Twelve fibre adapters have to be carried behind a 1.5 mm steel front plate. Taking the centre of the plate's rear face as datum, x along it and z rearward, the adapters sit at x = ±7, ±21, ±35 and y = ±8; each needs a finished cutout 9.7 mm (x) by 13.1 mm in a wall 1.6 to 1.7 mm thick, has shoulders 14.6 mm high that bear on the wall's rear face at z = 6.5, and has spring tabs in front of the wall that must be reachable from the panel's top or bottom edge. The plate offers two slots, 1.9 x 20.4 mm, at x = ±43.5, everything must pass an opening of 90 x 35.5 mm, and any adapter may be pulled with 45 N either way. Yearly need: 20,000, for indoor racks.

A shallow U does this: a web with the cutouts and a leg at each end, open above and below so that the tabs can be reached through a 5 mm gap. With hinged ends, 45 N on an inner column gives 953 N·mm across 8.5 mm of remaining web, about 300 MPa if shared evenly. That calls for S355-class steel, here cold-rolled HC340LA strip, 1.5 mm thick and about 1.66 with powder coat.

The legs end in 20 mm tenons that fill the plate's thickness for a plug weld, and the shoulders beside them set the 6.5 mm height. Cutouts are punched at 9.85 x 13.25 mm, which leaves 0.075 mm a side for the coat.

It comes from a progressive die with two bends of 1.2 mm inside radius, 0.8 of the thickness. The outer cutouts end 1.6 mm from the bends, so they are punched after bending to stay true.

The part in CadQuery (millimetres):

```python
"""Bridge."""

import cadquery as cq

SHEET = 1.5
BEND_R = 1.2  # the least radius for the bridge's steel
PANEL_H = 35
BRIDGE_L, BRIDGE_D = 88.5, 6.5
COLUMNS, COLUMN_PITCH, ROWS, ROW_PITCH = 6, 14, 2, 16
CUTOUT_W, CUTOUT_H, CUTOUT_R = 9.85, 13.25, 0.5  # SC simplex cutout, 9.7 x 13.1 once coated
TENON_H = 20

inside = (
    cq.Workplane("XY", origin=(0, 0, -SHEET))
    .box(BRIDGE_L - 2 * SHEET, PANEL_H, BRIDGE_D, centered=(True, True, False))
    .edges("|Y and >Z")
    .fillet(BEND_R)
)
shoulders = (  # shoulders beside the tenons
    cq.Workplane("XY")
    .pushPoints([(0, -(PANEL_H + TENON_H) / 4), (0, (PANEL_H + TENON_H) / 4)])
    .rect(BRIDGE_L, (PANEL_H - TENON_H) / 2)
    .extrude(-SHEET)
)
cutouts = (
    cq.Workplane("XY", origin=(0, 0, BRIDGE_D))
    .rarray(COLUMN_PITCH, ROW_PITCH, COLUMNS, ROWS)
    .rect(CUTOUT_W, CUTOUT_H)
    .extrude(-SHEET)
    .edges("|Z")
    .fillet(CUTOUT_R)
)
bridge = (
    cq.Workplane("XY", origin=(0, 0, -SHEET))
    .box(BRIDGE_L, PANEL_H, BRIDGE_D + SHEET, centered=(True, True, False))
    .edges("|Y and >Z")
    .fillet(BEND_R + SHEET)
    .cut(inside)
    .cut(shoulders)
    .cut(cutouts)
)

result = bridge
```
